A drone's power cable leaves its winch level and must turn straight up to the aircraft. It is 3 mm thick and 100 m long, with a fluoropolymer jacket that mustn't be scuffed. Design the wheel that turns it.

The wheel runs on a fixed 6 mm stainless pin. The centre lines of both cable runs, the level and the upright one, pass 20 mm from the pin's axis. The fork round it has a slot 14.6 mm wide, with a floor and back 24 mm from the pin's axis. A round channel, 13.3 mm across about the upright run's centre line, hollows the back to 26.65 mm. A slack cable must not drop between wheel and fork.

The pull is at most 105 N with the winch braked, and about 35 N while winding at 2 m/s. A force sensor under the fork reads the pull, so friction should be low. No grease, please: it would collect dirt on the cable. We build 100 a year.

Acetal slides dry on stainless steel and is kind to the jacket, so the wheel needs neither bearing nor grease. It is turned from bar, and a grooving tool cuts the groove.

The cable's centre must run at 20 mm, so the groove's floor is 37 mm across. It is 2.5 mm wide there and opens to 5.5 mm at the rim, which guides the cable without pinching it. Sharp edges at the rim could scuff a slack cable, so the groove's are rounded to 0.5 mm, which widens its mouth there to 6.2 mm. At 47 mm across, the wheel leaves about 0.5 mm to the fork's floor. In the channel in the back, the gap narrows from about 2.5 mm to just under 2 mm over the groove's rounded edges, and further outward, still too little for a 3 mm cable to slip into.

Between its chamfers, 13.2 mm of the bore bears on the pin. Braked, the load is 105 × √2 = 149 N, or 1.9 MPa. While winding it is 0.6 MPa at 0.3 m/s in the bore. Together that is about 0.19 MPa·m/s, nearly twice the 0.1 or so that dry acetal stands in steady running, but each run of the cable, out or in, lasts under a minute. The bore will wear first, and the wheel is cheap to replace.

The part in build123d (millimetres):

```python
"""Pulley."""

import math
from build123d import *

def sin(degrees):
    return math.sin(math.radians(degrees))


def tan(degrees):
    return math.tan(math.radians(degrees))


TETHER_D = 3
PULLEY_R, PULLEY_D, PULLEY_W, PULLEY_PIN = 20, 47, 14, 6  # R: to the middle of the tether
CUT = Mode.SUBTRACT


def outline(points, plane=Plane.XY):
    """A face through points (x, y), or (x, y, radius) where the corner is round."""
    spots, corners, edges = [Vector(*p[:2]) for p in points], [], []
    for k, (spot, point) in enumerate(zip(spots, points)):
        back, on = (spots[k - 1] - spot).normalized(), (spots[(k + 1) % len(spots)] - spot).normalized()
        radius, half = sum(point[2:]), back.get_angle(on) / 2
        reach = radius / tan(half)
        corners.append((spot + back * reach, spot + (back + on).normalized() * (radius / sin(half) - radius), spot + on * reach) if radius else (spot,))
    for before, corner in zip(corners[-1:] + corners, corners):
        edges += [Edge.make_line(before[-1], corner[0])] if (corner[0] - before[-1]).length > 1e-6 else []
        edges += [Edge.make_three_point_arc(*corner)] if len(corner) > 1 else []
    face = Face(Wire(edges))
    return plane * (face if face.normal_at().Z > 0 else -face)


def turned(points, mode=Mode.ADD):
    """Revolves an outline of (radius, z) about z."""
    revolve(outline(points, Plane.XZ), Axis.Z, mode=mode)


def ring_profile(outer, bore, length, edge=0.5):
    """A chamfered ring as (radius, z): its outside from below, and its bore from above."""
    r, b = outer / 2, bore / 2
    return [(r - edge, 0), (r, edge), (r, length - edge), (r - edge, length)], [(b + edge, length), (b, length - edge), (b, edge), (b + edge, 0)]


def ring(outer, bore, length, edge=0.5):
    outside, inside = ring_profile(outer, bore, length, edge)
    with BuildPart() as piece:
        turned(outside + inside)
    return piece.part


PULLEY_GROOVE, PULLEY_ROOT = (2.5, 5.5), 2 * PULLEY_R - TETHER_D  # floor, mouth before its edges are rounded
PULLEY_EDGE_R = 0.5  # a sharp edge could scuff a slack tether

with BuildPart() as pulley:
    add(ring(PULLEY_D, PULLEY_PIN + 0.1, PULLEY_W, 0.4))
    flank = [(d / 2, width / 2) for d, width in zip((PULLEY_ROOT, PULLEY_D, 2 * PULLEY_D), (*PULLEY_GROOVE, PULLEY_GROOVE[1]))]
    turned([(r, PULLEY_W / 2 - z) for r, z in flank] + [(r, PULLEY_W / 2 + z) for r, z in reversed(flank)], CUT)
    rim = pulley.edges().filter_by(GeomType.CIRCLE).group_by(SortBy.RADIUS)[-1].sort_by(Axis.Z)
    fillet(rim[1:3], PULLEY_EDGE_R)  # the groove's two edges lie between those of the chamfers

result = pulley.part
```
